A PVC air hose, 11 mm outside, ends on the cloth back of a therapy glove. Its five small tubes go on to joints that mustn't feel any pull. Your part ties the hose to the cloth just before it ends. The hose lies straight there, its axis 5.6 mm above the flat, 3 mm thick neoprene. A removable cover leaves 15 mm of height over the cloth. If someone walks off with the glove, the plug at the far end lets go at about 60 N, so that is the most the hose can pull along its axis. The hand lies below, so nothing hard or sharp may press through. We build 3,000 gloves a year, with one of these in each.

The pull of 60 N runs along the hose, so I want bond area on the hose and a broad foot on the cloth. A TPU saddle gives both: it bonds to PVC, can be sewn through, and flexes with the glove. At this volume it is injection moulded.

The arch is 12 mm long and 1.6 mm thick, with 0.1 mm round the hose for the bond. It touches the upper half of the hose, about 17 mm of its girth, so the bond carries 60 / (17 x 12) = 0.29 MPa. The top lies 12.8 mm above the cloth, under the 15 mm allowed.

Two flanges spread the foot to 36 by 16 mm, with some 10 mm free on each side for stitches; their corners are rounded by 3 mm. The saddle's legs open by 0.2 mm toward the foot, so the core draws out. The arch's two end faces are 11 mm high, and if they stood upright, TPU would drag on the mould there. So each leans by 1 degree, which leaves the arch 12 mm long at the top and makes it 12.4 mm long at the flanges.

CAD program (build123d, mm):

```python
"""Hose anchor. A saddle that is bonded to the hose and sewn to the cloth, so that no pull reaches the small tubes' joints. z = 0 on the cloth; the hose runs along y"""

from build123d import *

HOSE_D = 11
ANCHOR_L = 12
ANCHOR_W = 36
ANCHOR_T = 1.6
DRAFT = 0.0175  # of the arch's end faces: 1 degree, as a slope


def anchor_arch(lift, length):
    """The hose's room, grown by lift."""
    centre = HOSE_D / 2 + 0.1
    r = centre + lift
    with BuildPart(mode=Mode.PRIVATE) as arch:
        with BuildSketch(Plane.XZ):
            with BuildLine():
                Polyline((-r, centre), (-r - 0.2, 0), (r + 0.2, 0), (r, centre))
                ThreePointArc((r, centre), (0, centre + r), (-r, centre))
            make_face()
        extrude(amount=length / 2, both=True)
    return arch.part


with BuildPart() as anchor:
    add(anchor_arch(ANCHOR_T, ANCHOR_L + 4))
    for side in (-1, 1):  # the end faces lean in from the flanges, and lie ANCHOR_L apart at the top
        split(bisect_by=Plane((0, side * ANCHOR_L / 2, HOSE_D + 0.2 + ANCHOR_T), z_dir=(0, -side, -DRAFT)))
    with BuildSketch():
        RectangleRounded(ANCHOR_W, ANCHOR_L + 4, 3)
    extrude(amount=ANCHOR_T)
    add(anchor_arch(0, 2 * ANCHOR_L), mode=Mode.SUBTRACT)

result = anchor.part
```
